- Mounts the emergency stop button on a rover's tail, so that a hand finds it at once and a wall doesn't press it when the rover backs up.
- Button: red head, 40 mm in diameter, standing 27 mm off its mounting face; 22 mm threaded barrel, 40 mm long, with a nut behind.
- The tail is an upright sheet 3 mm thick. The tyres reach 17 mm behind it, and the head must stay short of that.
- The button's axis is 150 mm above the wheel axle, on the centre line. Around it, up to 105 mm in diameter is free on the outside, and 75 mm through the sheet. Inside, 70 mm of depth is free.
- ISO 13850: the ground behind the button is yellow.
- Rain, mud, and hard slaps with the palm.
- 25 a year.

On the bare tail the head would stand 27 mm out, 10 mm beyond the tyres. I sink its seat by 19 mm, so it stands 8 mm out. That is still 5 mm proud of the well's 3 mm flange, enough for a palm.

The well is 66 mm wide inside, which leaves 13 mm round the head for fingers to pull or twist it free. The wall is 2 mm. The floor is 3 mm, and the barrel passes it through a 22.3 mm hole.

A round cup with a flange is a lathe piece. It is turned from 6061-T6, outside first, then the well. Four M4 screws on an 85 mm circle hold its 96 mm flange, which covers the edge of the hole in the tail. The mouth is chamfered by 1.5 mm for the hand. Yellow powder coating gives the ground that the standard wants.

CAD program (CadQuery, mm):

```python
"""Stop well. The mushroom button's guard; z = 0 is the outside of the tail."""

import cadquery as cq

SWITCH_THREAD = 22
WELL_D, WELL_WALL, WELL_DEPTH, WELL_T, WELL_FLANGE_D, WELL_PCD = 66, 2, 19, 3, 96, 85  # keeps the mushroom inside the tyres' outline
CLEAR = {3: 3.4, 4: 4.5, 5: 5.5, 6: 6.6, 8: 9}

WELL_OUT, WELL_BACK = WELL_D / 2 + WELL_WALL, -WELL_DEPTH - WELL_T
WELL_SECTION = [
    (SWITCH_THREAD / 2 + 0.15, WELL_BACK),
    (WELL_OUT - 0.8, WELL_BACK), (WELL_OUT, WELL_BACK + 0.8),
    (WELL_OUT, 0),
    (WELL_FLANGE_D / 2, 0),
    (WELL_FLANGE_D / 2, WELL_T - 0.8), (WELL_FLANGE_D / 2 - 0.8, WELL_T),
    (WELL_D / 2 + 1.5, WELL_T), (WELL_D / 2, WELL_T - 1.5),
    (WELL_D / 2, -WELL_DEPTH),
    (SWITCH_THREAD / 2 + 0.15, -WELL_DEPTH),
]

result = (
    cq.Workplane("XZ")
    .polyline(WELL_SECTION)
    .close()
    .revolve(360, (0, 0), (0, 1))
    .faces(">Z")
    .workplane(origin=(0, 0, 0))
    .polarArray(WELL_PCD / 2, 45, 360, 4)
    .hole(CLEAR[4])
)
```
